The spinning outer shell of a drone's motor joins magnets, shaft and propeller, and must also draw cooling air up through the windings. Taking the top of the upper bearing as z = 0, it presses onto a 12 mm shaft, whose 16 mm head lies on its top face and takes the lift, and bears on a 15.8 mm inner ring through a 20 mm hole in a fixed 30 mm column that ends at z = 2; it holds a 112 g magnet ring, 87.5 mm across, from z = -20 to 2, and clears windings that reach z = 4 between radii of 31 and 39 mm, a deck at z = -24 and a fixed rim of 46.3 mm radius. On top it carries a propeller hub by four M4 screws on a 31 mm circle and shuts in two 10 mm pin heads at 37 mm radius; it turns at up to 4,500 rpm with 161 N of lift and 6.5 N m, outdoors, and 2,400 are needed a year.

Lift and torque enter at the middle and the magnets sit at the rim, so the metal goes to the middle. I forge a cup in 6061, then turn it for true running and mill it.

The crown is 2.5 mm thick and grows to 6 mm within 20 mm radius, where the M4 threads need depth. A 9 mm long bore grips the shaft, and its 15.4 mm nose rests on the bearing's inner ring only. The flat top reaches 43 mm radius, past the pin heads.

Outside it is 90 mm, 1.3 mm clear of the rim. That leaves a 1.2 mm wall round the magnets. They pull outward with 0.112 kg × 0.042 m × (471 rad/s)², about 1.05 kN, so the wall sees only some 6 MPa. A shoulder at z = 2 sets the ring's height.

Ten ports are milled through the rim above the magnets. The webs between them fling air out, and fresh air follows through the windings.

The model, in CadQuery:

```python
"""Bell. The top of the upper bearing is at z = 34 here. The webs between its ports fling air out, and so draw 3 L/s through deck and windings.

It is balanced to G6.3 with its magnets, shaft and hub; blades are paired within 0.2 g."""

from math import sqrt
import cadquery as cq

BOTH = (1, -1)
POD_D = 90
STATOR_Z = 15
STATOR_HEIGHT = 20
SHAFT_D = 12
BEARING_WIDTH = 6
BEARING_Z = (8, 28)
BELL_BOTTOM = 11
BELL_TOP = 43
BELL_BORE = 87.6
BELL_PORTS, PORT_Z, PORT_CUTTER, PORT_DEPTH = 10, (36.8, 39.8), 40, 4.5
HUB_D = 40
HUB_CIRCLE = 31
HUB_SCREWS = [(i * HUB_CIRCLE / sqrt(8), j * HUB_CIRCLE / sqrt(8)) for i in BOTH for j in BOTH]

BELL_CROWN, BELL_BOSS, BELL_NOSE = BELL_TOP - 2.5, BELL_TOP - 6, BEARING_Z[1] + BEARING_WIDTH
MAGNET_TOP, BELL_FILLET = STATOR_Z + STATOR_HEIGHT + 1, 2
BELL_OUTSIDE = [(POD_D / 2, BELL_BOTTOM), (POD_D / 2, BELL_TOP - 2), (POD_D / 2 - 2, BELL_TOP)]
BELL_INSIDE = [(SHAFT_D / 2 - 0.02, BELL_TOP), (SHAFT_D / 2 - 0.02, BELL_NOSE), (7.7, BELL_NOSE), (7.9, BELL_BOSS), (HUB_D / 2, BELL_BOSS),
               (HUB_D / 2 + 1, BELL_CROWN),
               (BELL_BORE / 2 - 1.6, BELL_CROWN), (BELL_BORE / 2 - 1.3, MAGNET_TOP), (BELL_BORE / 2, MAGNET_TOP), (BELL_BORE / 2, BELL_BOTTOM)]
PORT_R = POD_D / 2 - PORT_DEPTH + PORT_CUTTER / 2

piece = (
    cq.Workplane("XZ")
    .polyline(BELL_OUTSIDE + BELL_INSIDE)
    .close()
    .revolve(360, (0, 0), (0, 1))
    .edges("%CIRCLE")
    .filter(lambda e: abs(e.Center().z - BELL_CROWN) < 0.1)
    .fillet(BELL_FILLET)
)

screws = (
    cq.Workplane("XY", origin=(0, 0, BELL_BOSS))
    .pushPoints(HUB_SCREWS)
    .circle(4 / 2)
    .extrude(BELL_TOP - BELL_BOSS)
)
piece = piece.cut(screws)

port = (
    cq.Workplane("XY", origin=(PORT_R, 0, PORT_Z[0]))
    .circle(PORT_CUTTER / 2)
    .extrude(PORT_Z[1] - PORT_Z[0])
)
for k in range(BELL_PORTS):
    piece = piece.cut(port.rotate((0, 0, 0), (0, 0, 1), 360 * k / BELL_PORTS))

result = piece
```
